- This is the male half of an adjustable ankle joint. A prosthetist tilts the foot by setting four screws against it.
- Datum: centre of the joint's 50 mm sphere, z up.
- Below: the foot adapter has a 20 mm bore from z 4 to z 22, with a 1.5 mm radius at its floor. A 5 x 30 mm dowel, tight in the adapter, crosses the bore at z 9.5 from front to back, in line with two of the screws.
- Above: four M8 screws press at z 31, square to flanks that lean in 8° toward the root. The trade's standard head is 16.5 mm across flats at z 36.
- Load: 197 N m of toe moment, which puts 197 / 0.031 = 6.4 kN on one screw's flank, for 3 million steps.
- Sweat and damp.
- 1,500 a year.

A 6.4 kN screw tip on a small flank calls for steel, so this is 42CrMo4, nickel plated against sweat. It is turned as a plain peg and the four flanks are milled.

The peg is 19.96 mm in diameter, a close fit in the bore with room for adhesive. A 1.5 mm chamfer at its foot clears the radius of the bore's floor. The cross hole is reamed to 5.02 mm, so the dowel slides through the peg and is tight only in the adapter. It fixes height and direction even if the bond fails.

The flanks follow the standard 8° undercut, so the screws also pull the joint together. A 2.3 mm root radius eases the narrowest place, 13.2 mm square. The screw's line of force passes 8.0 mm from the middle of that section, so bending there is 6.4 kN x 8.0 mm / 383 mm³, about 134 MPa. The head's corners keep the peg's round, as a full square would need thicker bar.

The part in build123d (millimetres):

```python
"""Foot pyramid."""

import math
from build123d import *

def tan(degrees):
    return math.tan(math.radians(degrees))


PLAY = 0.04  # off the diameter of what slides
SNUG = 0.02  # added to the dowel's hole, so that the dowel slides through
DOME_TOP = 22
PYRAMID, PYRAMID_TOP, UNDERCUT, ROOT_R = 16.5, 36, 8, 2.3
PEG_D, PEG_BOTTOM, PEG_R, DOWEL_D, DOWEL_L, DOWEL_Z = 20, 4, 1.5, 5, 30, 9.5  # the foot's pyramid is bonded and pinned in a bore
PYRAMID_ROOT = Pos(PYRAMID / 2 - (PYRAMID_TOP - DOME_TOP) * tan(UNDERCUT), 0, DOME_TOP) * Rot(0, UNDERCUT, 0)
DOWEL = Pos(-DOWEL_L / 2, 0, DOWEL_Z) * Rot(0, 90, 0)
CUT = Mode.SUBTRACT


def half_section(*points):
    """Radii and heights of a turned shape."""
    with BuildSketch(Plane.XZ) as section:
        with BuildLine():
            Polyline(*dict.fromkeys(points), close=True)
        make_face()
    return section.sketch


def barrel(d, bottom, top, low=0, high=0):
    """A round length with its ends chamfered by low and high; a negative chamfer flares, as the mouth of a hole does."""
    r = d / 2
    with BuildPart() as part:
        revolve(half_section((0, bottom), (r - low, bottom), (r, bottom + abs(low)), (r, top - abs(high)), (r - high, top), (0, top)), Axis.Z)
    return part.part


def pyramid_flanks():
    """What is cut from a stub to leave the standard male adapter: an undercut square with a round root."""
    with BuildPart() as flank:
        with Locations(PYRAMID_ROOT):
            Box(PYRAMID, 2 * PYRAMID, PYRAMID, align=(Align.MIN, Align.CENTER, Align.MIN))
        fillet(flank.edges().filter_by(Axis.Y).sort_by(Axis.X)[0], ROOT_R)
    return [Rot(0, 0, turn) * flank.part for turn in (0, 90, 180, 270)]


with BuildPart() as part:
    add(barrel(PEG_D - PLAY, PEG_BOTTOM, PYRAMID_TOP, PEG_R))
    add(pyramid_flanks(), mode=CUT)
    with Locations(DOWEL):
        Cylinder((DOWEL_D + SNUG) / 2, 2 * DOWEL_L, mode=CUT)

result = part.part
```
